At the root of each folding drone arm this part joins a carbon tube, 25 mm outside and cross-drilled 3.1 mm at 22 mm from its end, to a fork on the body; with six per aircraft, 1,800 are needed a year. Taking x outward from the pivot and z up from the tube's axis, the pivot lies at z = −10 on two shoulder screws, 5 mm with M4 threads, between bush faces 33.2 mm apart; the fork offers a stop at x = 2 above z = 5 and a face at x = −10 below it, and the arm swings down 90°. It also carries a 10 mm wide latch on a 4 mm pin at (9, 10) with a 5 mm spring under it at x = 17.5, and lets an 8.8 mm wire bundle pass through the pivot and a silicone bush, 12 mm outside, 10 mm inside and 12 mm long, into the tube, while the rotor lifts 41 N at x = 487, outdoors.

Lift turns the arm upward with 41 N × 487 mm = 20 N m. I let a flat face at x = 2 meet the fork's stop, on average 21 mm above the pivot, so 950 N spreads over two pads beside the latch slot. A heel 10 mm below the pivot meets the fork's lower face when the arm hangs plumb.

The body is milled from 7075-T6, 33 mm wide to run between the bushes. The tube sits 37 mm deep in a round socket, 32 mm outside, where bending stays under 10 MPa. Threaded cross holes take pegs through the drilled tube.

Wires and latch share the middle. A 10 mm way is open below, so the wires can cut the corner when folded; a 10.3 mm slot above holds the latch, with 3 mm of metal between, 2 mm under the spring. Each shoulder screw stands in a close seat 3.5 mm deep, which keeps bending out of its thread. Side pockets save weight.

CAD program (FreeCAD, mm):

```python
"""Knuckle."""

import FreeCAD as App
import Part
from FreeCAD import Vector

PIVOT_Z = -10
FORK_FACE = -10
STOP_X = 2
KNUCKLE_WAY_W = 10
WAY_END = 22
WAY_Z = 1.5
KNUCKLE_W, KNUCKLE_H, KNUCKLE_END = 33, 34, 28
HEEL_X, HEEL_Z = (1, 8), PIVOT_Z + FORK_FACE  # the heel meets the fork when the arm hangs plumb
SIDE_POCKET_X, SIDE_POCKET = 19.5, (11, 26, 8)
SOCKET_D, SOCKET_FLOOR, SOCKET_END, SOCKET_PEG_X, SOCKET_PEG_SEAT = 32, 29, 67, 52, 15.6
WIRE_HOLE = 12
WIRE_Z = -5
ARM_LINER_L = 12
BUSH_BORE = 5
SHOULDER_SEAT = 3.5
PIN_SEAT = 3.98
LATCH_X = 9
LATCH_Z = 10
LATCH_W = 10
SLOT_W = LATCH_W + 0.3
SLOT_FLOOR = 4.5
SLOT_END = 27.5
SPRING_X = 17.5
SPRING_Z = 3.5
SPRING_SEAT = 5.5
CUTTER_R = 3.2
CORNER_R = 4.2
TUBE_D = 25
GLUE_PLAY = 0.1
SPOT_D = 6.5
X, Y = Vector(1, 0, 0), Vector(0, 1, 0)


def rounded_box(length, width, height, radius):
    """Box centred on the z axis, standing on z = 0, with rounded upright edges."""
    box = Part.makeBox(length, width, height, Vector(-length / 2, -width / 2, 0))
    return box.makeFillet(radius, [e for e in box.Edges if abs(e.CenterOfMass.z - height / 2) < 1e-3])


def cross_edges(shape, corners):
    """Edges along y through the given (x, z) corners of the side profile."""
    points = [Vector(x, 0, z) for x, z in corners]
    return [e for e in shape.Edges if any(e.CenterOfMass.distanceToPoint(p) < 1e-3 for p in points)]


top = KNUCKLE_H / 2
side = [(-8, -15), *[(x, HEEL_Z) for x in HEEL_X], (16, -top), (KNUCKLE_END, -top), (KNUCKLE_END, top), (STOP_X, top), (STOP_X, 2), (-8, -5)]
outline = Part.makePolygon([Vector(x, -KNUCKLE_W / 2, z) for x, z in side + side[:1]])
knuckle = Part.Face(outline).extrude(Y * KNUCKLE_W)
knuckle = knuckle.makeFillet(6.5, cross_edges(knuckle, [(-8, -15), (-8, -5)]))
knuckle = knuckle.makeFillet(6.2, cross_edges(knuckle, [(STOP_X, 2), (16, -top)]))

pocket = rounded_box(*SIDE_POCKET, CORNER_R).rotated(Vector(0, 0, 0), X, 90)
for y in (SIDE_POCKET[2] - KNUCKLE_W / 2, KNUCKLE_W / 2):
    knuckle = knuckle.cut(pocket.translated(Vector(SIDE_POCKET_X, y, 0)))
for s in (1, -1):
    knuckle = knuckle.cut(Part.makeCylinder(BUSH_BORE / 2, SHOULDER_SEAT, Vector(0, s * KNUCKLE_W / 2, PIVOT_Z), Vector(0, -s, 0)))

knuckle = knuckle.fuse(Part.makeCylinder(SOCKET_D / 2, SOCKET_END - KNUCKLE_END, Vector(KNUCKLE_END, 0, 0), X))
knuckle = knuckle.cut(Part.makeCylinder((TUBE_D + GLUE_PLAY) / 2, SOCKET_END, Vector(SOCKET_FLOOR, 0, 0), X))
knuckle = knuckle.removeSplitter()
knuckle = knuckle.makeChamfer(1, [e for e in knuckle.Edges if e.CenterOfMass.x > SOCKET_END - 0.01])

# open below, so that the wires cut the corner when folded
way = rounded_box(2 * WAY_END, KNUCKLE_WAY_W, KNUCKLE_H, CORNER_R)
knuckle = knuckle.cut(way.translated(Vector(0, 0, WAY_Z - KNUCKLE_H)))
knuckle = knuckle.cut(Part.makeCylinder(WIRE_HOLE / 2, ARM_LINER_L, Vector(SOCKET_FLOOR - ARM_LINER_L, 0, WIRE_Z), X))
slot = rounded_box(2 * SLOT_END, SLOT_W, KNUCKLE_H, CUTTER_R)
knuckle = knuckle.cut(slot.translated(Vector(0, 0, SLOT_FLOOR)))
knuckle = knuckle.cut(Part.makeCylinder(SPRING_SEAT / 2, 2, Vector(SPRING_X, 0, SPRING_Z)))

for (x, z), d in (((0, PIVOT_Z), 4), ((LATCH_X, LATCH_Z), PIN_SEAT), ((SOCKET_PEG_X, 0), 3)):  # M4, pin, M3
    knuckle = knuckle.cut(Part.makeCylinder(d / 2, 2 * KNUCKLE_W, Vector(x, -KNUCKLE_W, z), Y))
for s in (1, -1):
    knuckle = knuckle.cut(Part.makeCylinder(SPOT_D / 2, 2, Vector(SOCKET_PEG_X, s * SOCKET_PEG_SEAT, 0), Vector(0, s, 0)))

result = knuckle.removeSplitter()
Part.show(result)
```
